The controller of a teaching robot has to sit above an opening in the metal deck, and its mounting holes don't all fall on solid deck. This part bridges the gap.

Datum: the deck's middle, y rearward.
- Deck opening: x ±33, y 46 to 106 mm.
- Controller: 85 x 56 mm, centred on x 0, y 76; four M2.5 posts at x -39 and 19, y 51.5 and 100.5.
- Posts may stand on the deck around the opening, M2.5, 6 mm high.
- A battery lead drops from the board at x 26.3, y 62.6. Its plug, 13.4 x 5.4 mm in section, must pass.
- Motor leads bend round the rear edge and go down through the opening.
- It must insulate the board from the deck, and students should see the leads beneath.
- Loads: a light board and the push of plugs.
- 500 a year.

Two of the controller's posts, at x 19, stand over the opening. The plate therefore has two sets of holes: four for posts down to solid deck, at x -39 and 45.5, y 41.5 and 100.5, and the board's own four. At x -39, y 100.5 the sets coincide, so one post screws into the other through a shared hole and there are seven holes, not eight.

Acrylic insulates and is clear, which covers both other wishes, except at the shared hole: there the joined brass posts lead from the deck to the board, whose copper must keep clear of that screw. A laser cuts it in one pass with bright edges and no tool. I take 3 mm, stiff enough to push plugs in over a span of 84.5 mm between posts.

The outline is 99.5 x 78 mm with 4 mm corners and reaches at least 4.5 mm past every hole's centre. A window of 8 x 16 mm under the battery lead passes its plug endwise. The holes are 3.2 mm for M2.5, so small errors in the post positions don't strain a brittle sheet.

The part in CadQuery (millimetres):

```python
"""Clear plate. x and y are taken from the deck's middle; z = 0 is the plate's underside, 6 mm above the deck."""

import cadquery as cq

SMALL_D = 3.2
PI_HOLES = (58, 49)
BOARD_Y = 76
BOARD_HOLE_X = -10
ACRYLIC_XS, ACRYLIC_YS, ACRYLIC_T, ACRYLIC_R = (-45, 54.5), (37, 115), 3, 4
OUTER_POST_X, FRONT_POST_Y = 45.5, 41.5
BOARD_HOLES = [(BOARD_HOLE_X + i * PI_HOLES[0] / 2, j * PI_HOLES[1] / 2) for j in (1, -1) for i in (-1, 1)]
BOARD_POSTS = [(x, BOARD_Y + y) for x, y in BOARD_HOLES]
DECK_POSTS = [(x, y) for y in (BOARD_POSTS[0][1], FRONT_POST_Y) for x in (BOARD_POSTS[0][0], OUTER_POST_X)]
BATTERY_PADS_AT = (26.3, -13.4)
PLUG_WINDOW = (8, 16, 2)

# passes the battery lead and its plug
plug_window = (
    cq.Workplane("XY")
    .center(BATTERY_PADS_AT[0], BOARD_Y + BATTERY_PADS_AT[1])
    .rect(PLUG_WINDOW[0], PLUG_WINDOW[1])
    .extrude(ACRYLIC_T)
    .edges("|Z")
    .fillet(PLUG_WINDOW[2])
)

plate = (
    cq.Workplane("XY")
    .moveTo(sum(ACRYLIC_XS) / 2, sum(ACRYLIC_YS) / 2)
    .rect(ACRYLIC_XS[1] - ACRYLIC_XS[0], ACRYLIC_YS[1] - ACRYLIC_YS[0])
    .extrude(ACRYLIC_T)
    .edges("|Z")
    .fillet(ACRYLIC_R)
    .faces(">Z")
    .workplane(origin=(0, 0, 0))
    .pushPoints(DECK_POSTS + BOARD_POSTS[1:])
    .hole(SMALL_D)
    .cut(plug_window)
)

result = plate
```
